A small servo motor hangs on the side of a robot's elbow and needs a removable guard, 400 a year, for a dry cabinet in public view. From the elbow axis, x points forward, y across and z up. The 40 mm square motor is centred at y −66, z 62 and spans x −42 to 24; its shaft ends at x 43 and its bracket at y −88.

The guard closes on a flat face at y −40. It can be fixed by two M3 threads in a ledge at z 92, at y −31 and x −36 and 52, and by an M3 nut on a bracket ear 34 mm up, at x 36, y −51.5, reached from below. The moving upper arm needs the space below z 27 and behind x −75.

The guard carries no load, but players see it, so I mould it in ABS with 2.5 mm walls and outer edges rounded to 6 mm radius. It is a hood that opens toward the elbow. Its inner face lies at y −89, 1 mm clear of the bracket.

Its underside is at z 31 and its back at x −65, clear of the arm's sweep. The rim closes at y −40, except on top, where a lip runs on to y −24 and over the ledge for the two upper screws. The third screw goes in from below, so the hood is held at both edges.

The mould opens along y, with 1.1° of draft. The lip's ends lean 4°, so that the mould halves shut against each other at an angle instead of scraping. The three 3.4 mm screw holes run across the opening direction; I drill them afterwards, which saves slides in a mould that makes only 400 a year.

The part in build123d (millimetres):

```python
"""Elbow cover."""

import math
from collections import namedtuple
from build123d import *

Y = Vector(0, 1, 0)
Z = Vector(0, 0, 1)
DRAFT = math.tan(math.radians(1.1))
LEAD_IN = 0.5
PITCH = {2: 0.4, 2.5: 0.45, 3: 0.5, 4: 0.7, 5: 0.8, 6: 1, 8: 1.25}
CLEARANCE = {2: 2.2, 2.5: 2.9, 3: 3.4, 4: 4.5, 5: 5.5, 8: 8.4}
UP, DOWN = (Align.CENTER, Align.CENTER, Align.MIN), (Align.CENTER, Align.CENTER, Align.MAX)


def on_y(y, spots):
    return [Vector(x, y, z) for x, z in spots]


def on_z(z, spots):
    return [Vector(x, y, z) for x, y in spots]


def side(y):
    return Plane.XZ.offset(-y)


def wraps(circles, inset=0):
    """A string drawn anticlockwise round circles (u, v, r), r < 0 in a hollow: centre, radius, first and last angle of each arc."""
    circles = [(u, v, r - inset) for u, v, r in circles]
    ways = [math.atan2(b[1] - a[1], b[0] - a[0]) - math.acos((a[2] - b[2]) / math.dist(a[:2], b[:2]))
            for a, b in zip(circles, circles[1:] + circles[:1])]
    arcs = []
    for k, (u, v, r) in enumerate(circles):
        sweep = (ways[k] - ways[k - 1]) % math.tau if r > 0 else -((ways[k - 1] - ways[k]) % math.tau)
        arcs.append((u, v, r, ways[k - 1], ways[k - 1] + sweep))
    return arcs


def outline(circles, plane=Plane.XY, inset=0):
    arcs = [[(u + r * math.cos(t), v + r * math.sin(t)) for t in (a, (a + b) / 2, b)] for u, v, r, a, b in wraps(circles, inset)]
    with BuildSketch() as sketch:
        with BuildLine():
            add([ThreePointArc(*arc, mode=Mode.PRIVATE) for arc in arcs])
            add([Line(arc[2], following[0], mode=Mode.PRIVATE) for arc, following in zip(arcs, arcs[1:] + arcs[:1])])
        make_face()
    return plane * sketch.face()


def drafted(circles, wide, narrow, inset=0, plane=side):
    """The two ends of a drafted prism, for a ruled loft."""
    return [outline(circles, plane(wide), inset), outline(circles, plane(narrow), inset + abs(narrow - wide) * DRAFT)]


def posts(spots, r, root, tip, mode=Mode.ADD):
    """Drafted bosses along y, of radius r at the tip."""
    height = abs(tip - root)
    with Locations([Plane(p, z_dir=Y * (tip - root)).location for p in on_y(root, spots)]):
        Cone(r + height * DRAFT, r, height, align=UP, mode=mode)


def section(points):
    """Half of a round piece's section, as (radius, z) or (radius, z, fillet), to be revolved about Z."""
    with BuildSketch() as sketch:
        with BuildLine():
            Polyline(*(p[:2] for p in points), close=True)
        make_face()
        for r, z, size in (p for p in points if len(p) == 3):
            fillet(sketch.vertices().sort_by_distance((r, z))[0], size)
    return Plane.XZ * sketch.face()


Holes = namedtuple("Holes", "kind at out d depth through head along", defaults=(False, None, None))


def drilled(at, out, d, depth, head=None):
    return Holes("drill", at, out, d, depth, True, head)


def clear(at, out, size, depth):
    return drilled(at, out, CLEARANCE[size], depth)


def pilot_drill(h):
    """Diameter and depth of the drill before a tap or a reamer."""
    if h.kind == "tap":
        return round((h.d - PITCH[h.d]) * 20) / 20, h.depth + 3 * PITCH[h.d]
    return h.d - 0.2, h.depth + 1


def cut_holes(table):
    for h in table:
        if h.kind == "slot":
            cut_notches([Notch(p - h.along, p + h.along, h.out, h.d, h.depth) for p in h.at])
            continue
        with Locations([Plane(p, z_dir=h.out).location for p in h.at]):
            Cylinder(h.d / 2, h.depth, align=DOWN, mode=Mode.SUBTRACT)
            if h.kind in ("tap", "ream") and not h.through:
                Cylinder(pilot_drill(h)[0] / 2, pilot_drill(h)[1], align=DOWN, mode=Mode.SUBTRACT)
            if h.kind == "seat":
                Cone(h.d / 2, h.d / 2 + LEAD_IN, LEAD_IN, align=DOWN, mode=Mode.SUBTRACT)
            if h.head and h.head[1]:
                Cylinder(h.head[0] / 2, h.head[1], align=DOWN, mode=Mode.SUBTRACT)
            elif h.head:
                Cone(h.d / 2, h.head[0] / 2, (h.head[0] - h.d) / 2, align=DOWN, mode=Mode.SUBTRACT)


Notch = namedtuple("Notch", "start end out width depth")  # runs from outside the piece to its round end


def cut_notches(table):
    for n in table:
        with BuildSketch(Plane((n.start + n.end) / 2, x_dir=n.end - n.start, z_dir=n.out)) as slot:
            SlotCenterToCenter((n.end - n.start).length, n.width)
        extrude(slot.sketch, -n.depth, mode=Mode.SUBTRACT)


HALF_WIDTH = 40
ELBOW_TOP = 95
ELBOW_BACK = [(-42, 83, 12), (-48, 66, 17), (-50, 46, 13)]
LIP_END, LIP_SEAT, HOOD_SCREWS = -24, 92, [(-36, -31), (52, -31)]
EAR_SPOT = (36, -51.5)
Cover = namedtuple("Cover", "outline rim top wall edge screws windows ports props", defaults=((), (), ()))
WELL = 6.4
PROP_D = 2.4
HOOD_OUTLINE = [(-40, 41, 10), (53, 40, 9), (53, ELBOW_TOP - 9, 9), *ELBOW_BACK]
HOOD, HOOD_UNDER = Cover(HOOD_OUTLINE, LIP_END, -91.5, 2.5, 6, []), 31.45
LIP_SPAN, LIP_UNDER, SHUT_OFF = (-49, 59), LIP_SEAT + 0.1, math.tan(math.radians(4))  # the lip's ends lean, so that the mould shuts at an angle
HOOD_HOLES = [clear(on_z(ELBOW_TOP, HOOD_SCREWS), Z, 3, 4), clear(on_z(HOOD_UNDER - 0.5, [EAR_SPOT]), -Z, 3, 4)]


def tray(c, inset):
    """A cover's outside, or with the wall as inset the room in it."""
    way = math.copysign(1, c.top)
    with BuildPart() as part:
        loft(drafted(c.outline, c.rim, c.top - way * inset, inset), ruled=True)
        fillet(part.edges().group_by(Axis.Y)[0 if way < 0 else -1], c.edge - inset)
    return part.part


def screw_boss(height):
    r, root = WELL / 2 + 1.6, WELL / 2 + 1.6 + height * DRAFT
    with BuildPart(mode=Mode.PRIVATE) as part:
        revolve(section([(0, 0), (r, 0), (root, height, 0.8), (root + 1, height), (root + 1, height + 1), (0, height + 1)]), Axis.Z)
    return part.part


def cover_room(c):
    way, depth = math.copysign(1, c.top), abs(c.top - c.rim)
    with BuildPart() as part:
        add(tray(c, c.wall))
        if c.screws:
            with Locations([Plane(p, z_dir=Y * way).location for p in on_y(c.rim, c.screws)]):
                add(screw_boss(depth - c.wall), mode=Mode.SUBTRACT)
        if c.props:
            posts(c.props, PROP_D / 2, c.top, c.rim, Mode.SUBTRACT)
    return part.part


def under_hood():
    """What the elbow takes out of the cover's rim: all but the lip."""
    with BuildPart(mode=Mode.PRIVATE) as part:
        with Locations(Y * -HALF_WIDTH):
            Box(200, HALF_WIDTH + LIP_END, 240, align=(Align.CENTER, Align.MIN, Align.CENTER))
        for run in (0, HALF_WIDTH + LIP_END):
            with BuildSketch(side(run - HALF_WIDTH)):
                with Locations((sum(LIP_SPAN) / 2, LIP_UNDER + run * DRAFT)):
                    Rectangle(LIP_SPAN[1] - LIP_SPAN[0] - 2 * run * SHUT_OFF, 10, align=(Align.CENTER, Align.MIN))
        loft(ruled=True, mode=Mode.SUBTRACT)
    return part.part


def hood_moulding():
    with BuildPart() as part:
        add(tray(HOOD, 0))
        add(cover_room(HOOD), mode=Mode.SUBTRACT)
        add(under_hood(), mode=Mode.SUBTRACT)
    return part.part


with BuildPart() as part:
    add(hood_moulding())
    cut_holes(HOOD_HOLES)

result = part.part
```
